- Top of a welded stand that carries a 1200 kg palletizing robot; 400 a year.
- Datum: the robot's turning axis, on the upper face; x runs to the rear.
- The robot's iron foot, 690 by 500 by 40 mm, has eight clearance holes for M20 at x = ±240 and ±300, y = ±215, spot-faced 2 mm deep.
- Four legs of 152.4 mm square tube stand underneath at x = ±330, y = ±280. They partly cover the screw positions.
- A cable well hangs below, open inside from x = −36 to 219 and y = ±155. Cables rise from it into the robot.
- A hose elbow stands on top at (370, 315), with two M8 screws 90 mm apart along y.
- An emergency stop tips the robot with 22 kN m.
- Room: 1000 by 900 mm. Indoor use.

The plate has to spread eight screws on to four legs and leave a way for the cables. S235 welds easily to the tube, and plasma cuts the outline and the opening in one go.

At 860 by 760 mm it stands 23.8 mm outside the legs all round, which leaves a ledge for the weld.

Sideways tipping loads each M20 with 22 000 / (8 × 0.215) = 12.8 kN. The threads are tapped straight into the plate, because the legs leave no room for nuts. At 31.75 mm thick it takes 27 mm of a 65 mm screw, and the tip stays inside the plate.

The opening is 2 mm smaller than the well on every side, so the well's sheet meets solid plate for its weld. The hose elbow's M8 holes are blind. Four 6.6 mm holes hold the plate for machining and painting. Cut edges are broken 0.3 mm.

CAD program (build123d, mm):

```python
"""Stand top. The origin is on the turning axis at the plate's underside; the brief's datum, the upper face, is at z = 31.75."""

from typing import NamedTuple
from build123d import *

LEAD_IN = 0.8  # chamfer at the mouth of a seat
SLOT_RUN, SLOT_PLAY = 2, 0.02  # of two locators the second stands in a slot, so much longer and wider than its dowel, that points at the first
PITCH = {3: 0.5, 4: 0.7, 5: 0.8, 6: 1, 8: 1.25, 10: 1.5, 12: 1.75, 16: 2, 20: 2.5}
FIXTURE_D = 6.6  # holes by which castings and large plates are held for milling and hung for painting


def grid_of(place, xs, ys):
    return [place * Pos(x, y) for x in xs for y in ys]


def both(*sizes):
    return [side * size for size in sizes for side in (-1, 1)]


def raised(places, by):
    return [place * Pos(0, 0, by) for place in places]


class Holes(NamedTuple):
    """Like holes, each going in against the z of its place. kind: drilled, blind, pointed, tapped, tapped through, reamed, dowel (reamed blind), slot (for a dowel, along x), groove, or seat (bored, with a lead-in)."""
    kind: str
    places: list
    d: float
    depth: float
    sunk: float = 0  # diameter of a countersink


def tap_drill(d):
    return round(d - PITCH[d] + 0.01, 1)


STAND_TOP = (860, 760, 31.75)
WELL_X = (-36, 219)
WELL_W = 310
COUPLER_AT = (370, 315)
BASE_FOOT = (690, 500, 40)
BASE_BOLTS = grid_of(Pos(0, 0, BASE_FOOT[2]), both(240, 300), both(215))


def rounded(corners, r):
    with BuildSketch() as outline:
        Polygon(*corners, align=None)
        fillet(outline.vertices(), r)
    return outline.sketch


def oblong(x0, x1, y0, y1, r):
    return rounded([(x0, y0), (x1, y0), (x1, y1), (x0, y1)], r)


def prism(plane, outline, height):
    with BuildPart() as block:
        with BuildSketch(plane):
            add(outline)
        extrude(amount=height)
    return block.part


def revolved(profile, place=Location(), r=0):
    """A body of revolution about the z of its place, from (radius, z) corners; r rounds those off the axis."""
    with BuildPart() as body:
        with BuildSketch(Plane.XZ) as half:
            Polygon(*profile, align=None)
            if r:
                fillet(half.vertices().filter_by(lambda v: v.X > 0), r)
        revolve(axis=Axis.Z)
    return body.part.moved(place)


def dowel_slot(d):
    with BuildSketch() as outline:
        SlotCenterToCenter(SLOT_RUN, d + SLOT_PLAY)
    return outline.sketch


def drill(*sets):
    """Cuts sets of holes in the piece that is being built."""
    for kind, places, d, depth, sunk in sets:
        mouth = LEAD_IN if kind == "seat" else max(sunk - d, 0) / 2
        profile = [(0, 0), (d / 2 + mouth, 0), *[(d / 2, -mouth)] * bool(mouth), (d / 2, -depth)]
        if kind == "tapped":
            profile += [(tap_drill(d) / 2, -depth), (tap_drill(d) / 2, -depth - 3 * PITCH[d])]
        profile.append((0, profile[-1][1] - (0.3 * d if kind in ("pointed", "dowel") else 0)))
        cutter = prism(Plane.XY, dowel_slot(d), -depth) if kind == "slot" else revolved(profile)
        with Locations(*places):
            add(cutter, mode=Mode.SUBTRACT)


STAND_TOP_HOLES = Holes("tapped through", raised(BASE_BOLTS, STAND_TOP[2] - BASE_FOOT[2]), 20, STAND_TOP[2])
STAND_TOP_FIXTURE = Holes("drilled", grid_of(Pos(0, 0, STAND_TOP[2]), both(150), both(228)), FIXTURE_D, STAND_TOP[2])
COUPLER_HOLES = Holes("tapped", grid_of(Pos(*COUPLER_AT, STAND_TOP[2]), [0], both(45)), 8, 14)

with BuildPart() as plate:
    with BuildSketch():
        RectangleRounded(*STAND_TOP[:2], 25)
        add(oblong(WELL_X[0] + 2, WELL_X[1] - 2, *both(WELL_W / 2 - 2), 25), mode=Mode.SUBTRACT)  # the mouth of the cable well
    extrude(amount=STAND_TOP[2])
    drill(STAND_TOP_HOLES, COUPLER_HOLES, STAND_TOP_FIXTURE)

result = plate.part
```
